One gear is missing in a small spray-nozzle drive: the one between motor and nozzle. The drive must reduce 2.75 to 1.

All teeth are module 0.5, 20 degrees. Heights are from the gear case's inner floor. The nozzle's gear has 22 teeth, from 1.7 to 5.2 high, and its axis is 9.6 mm from the fixed pin that carries your gear. The motor's gear has 18 teeth, from 5.4 to 8.6, at 13.6 mm from the pin. Both distances include 0.1 mm for backlash. The pin is ABS, 3.1 mm across; its shoulder is at 1.8 and the cover at 9.0.

The nozzle turns at 5.5 rpm, both ways, and runs against a stop to find its zero. There it sees up to 0.09 N m. The room is dry, and nobody will grease it. 500 a year.

The two distances and the ratio settle the teeth. Toward the nozzle, 2 x 9.5 / 0.5 = 38 teeth in all leave 16 for this gear. Toward the motor, 54 leave 36. Then 22/16 x 36/18 = 2.75.

So it is a double gear: a 16-tooth pinion 3.6 mm high below a 36-tooth wheel of 3.2 mm. The wheel starts 0.4 mm above the nozzle's gear and passes over it. The whole is 6.8 mm high in a 7.2 mm space, and the 3.3 mm bore runs free on the pin.

The stop loads the pinion most, with 0.09 / 0.0055 = 16 N. With sharp corners at the root, its teeth would be 0.75 mm thick there. A load at the tip acts 1.05 mm above that. On the 3.2 mm that mesh, that would be 6 x 16.4 x 1.05 / (3.2 x 0.75 x 0.75) = 57 MPa, close to acetal's yield of 65, and a sharp corner adds to it. So all tooth roots have a 0.15 mm radius. The weakest section is then 0.80 mm thick and 0.96 mm below the load, which makes 46 MPa, seven tenths of the yield. Acetal also runs dry on a plastic pin.

It is moulded, because a hob cutting the pinion would run into the wheel next to it.

The model, in build123d:

```python
"""Idler, about the pin's axis. The gear case's inner floor lies at z = 16, so heights here are 16 more than the brief's."""

import math
from build123d import *

CUT = Mode.SUBTRACT


def tan(degrees):
    return math.tan(math.radians(degrees))


def polar(radius, degrees, about=(0, 0)):
    return about[0] + radius * math.cos(math.radians(degrees)), about[1] + radius * math.sin(math.radians(degrees))


def rod(at, d, h0, h1, draft=0.0, on=Plane.XY):
    """A round of diameter d at height h0; it narrows toward h1 by the draft."""
    plane = Plane(on.from_local_coords((at[0], at[1], h0)), x_dir=on.x_dir, z_dir=on.z_dir * math.copysign(1, h1 - h0))
    length = abs(h1 - h0)
    return Solid.make_cone(d / 2, d / 2 - length * tan(draft), length, plane) if draft else Solid.make_cylinder(d / 2, length, plane)


def holes(places, d, h0, h1, draft=0.0, on=Plane.XY):
    add([rod(at, d, h0, h1, draft, on) for at in places], mode=CUT)


MODULE, TEETH = 0.5, {"pinion": 18, "idler wheel": 36, "idler pinion": 16, "wheel": 22}  # 2.75 to 1
ROOT_R = 0.15  # at the foot of every tooth, against the load from the nozzle's stop
IDLER_WAY = 160
IDLER_Y = (18, 21.6, 24.8)


def gear_outline(teeth):
    """Involute teeth, 20 degrees, with rounded roots and one tooth on +x."""
    pitch = MODULE * teeth / 2
    base, tip, root = pitch * math.cos(math.radians(20)), pitch + MODULE, pitch - 1.25 * MODULE

    def half_angle(r):
        roll = lambda radius: math.sqrt(max(radius**2 / base**2 - 1, 0)) - math.acos(min(base / radius, 1))
        return 88 / teeth + math.degrees(roll(pitch) - roll(r))

    edges = []
    for k in range(teeth):
        mid = 360 * k / teeth
        rise, fall = ([polar(r, mid + side * half_angle(r)) for r in (root, pitch, tip)] for side in (-1, 1))
        edges += [Edge.make_three_point_arc(*rise), Edge.make_line(rise[2], fall[2]), Edge.make_three_point_arc(*fall[::-1]), Edge.make_line(fall[0], polar(root, mid + 360 / teeth - half_angle(root)))]
    face = Face(Wire(edges))
    return face.fillet_2d(ROOT_R, [corner for corner in face.vertices() if math.hypot(corner.X, corner.Y) < pitch])


def toothed(name, phase, h0, h1):
    extrude(Pos(0, 0, h0) * Rot(0, 0, phase) * gear_outline(TEETH[name]), h1 - h0, dir=(0, 0, 1))


def meshing(phase, name, toward, other):
    """Where a tooth of the other gear stands, if that gear lies in the direction toward."""
    return toward + 180 + 180 / TEETH[other] + (toward - phase) * TEETH[name] / TEETH[other]


IDLER_PHASE = meshing(0, "wheel", IDLER_WAY, "idler pinion")

with BuildPart() as idler:
    toothed("idler pinion", IDLER_PHASE, *IDLER_Y[:2])
    toothed("idler wheel", IDLER_PHASE, *IDLER_Y[1:])
    holes([(0, 0)], 3.3, IDLER_Y[0], IDLER_Y[2])

result = idler.part
```
